On top of a drone's thin mast sits a satellite receiver with a compass. This piece carries it and closes its weather shell from below. Datum: the mast's axis at the base's underside, y aft, z up.

- Mast: a 6 mm tube, glued in from below.
- Receiver: 32 × 36 × 9 mm, 22 g, centred on the axis and glued on top. No magnetic metal near it.
- Shell: open underneath, with corners at (±10, −44), (±37, 2), (±28, 32) and (±10, 40), rounded to 2 mm. Three 2.2 mm tapping screws enter it from below at (0, −32) and (±24, 14).
- A thin lead comes down at (8, 30).
- Outdoor use; 80 a year.

The loads are tiny, the outline is irregular and only 80 are needed, so a mould wouldn't pay. I print the base in PA12 powder, which needs no supports under the plate and puts no metal near the compass.

The plate is 2.5 mm thick and follows the shell's outline with 2 mm corner radii, so the two edges meet all round. A boss 11 mm across reaches 9 mm down the mast. Its 6.3 mm bore leaves a glue gap of 0.15 mm all round and a wall of 2.35 mm. The bore stops at the plate, which sets the mast's depth and gives the receiver an unbroken surface to be glued to.

Three 2.4 mm holes pass the shell's screws. A 4.5 mm hole behind the receiver lets the lead down beside the mast.

CAD program (CadQuery, mm):

```python
"""Head base."""

import cadquery as cq

CLEAR = {2: 2.4, 2.5: 2.9, 3: 3.4, 4: 4.5, 5: 5.5}
MAST_D = 6
HEAD_OUTLINE = [(10, -44), (37, 2), (28, 32), (10, 40)]  # right half
HEAD_BASE_T = 2.5
HEAD_SCREWS = [(0, -32), (24, 14), (-24, 14)]
HEAD_LEAD = (8, 30)


def both_halves(half):
    return [*half, *[(-x, y) for x, y in reversed(half)]]


socket = (
    cq.Workplane("XY")
    .circle((MAST_D + 5) / 2)
    .circle((MAST_D + 0.3) / 2)
    .extrude(-9)
)

base = (
    cq.Workplane("XY")
    .polyline(both_halves(HEAD_OUTLINE))
    .close()
    .extrude(HEAD_BASE_T)
    .edges("|Z")
    .fillet(2)
    .union(socket)
    .faces(">Z")
    .workplane(origin=(0, 0, 0))
    .pushPoints(HEAD_SCREWS)
    .hole(CLEAR[2])
    .faces(">Z")
    .workplane(origin=(0, 0, 0))
    .pushPoints([HEAD_LEAD])
    .hole(4.5)
)

result = base
```
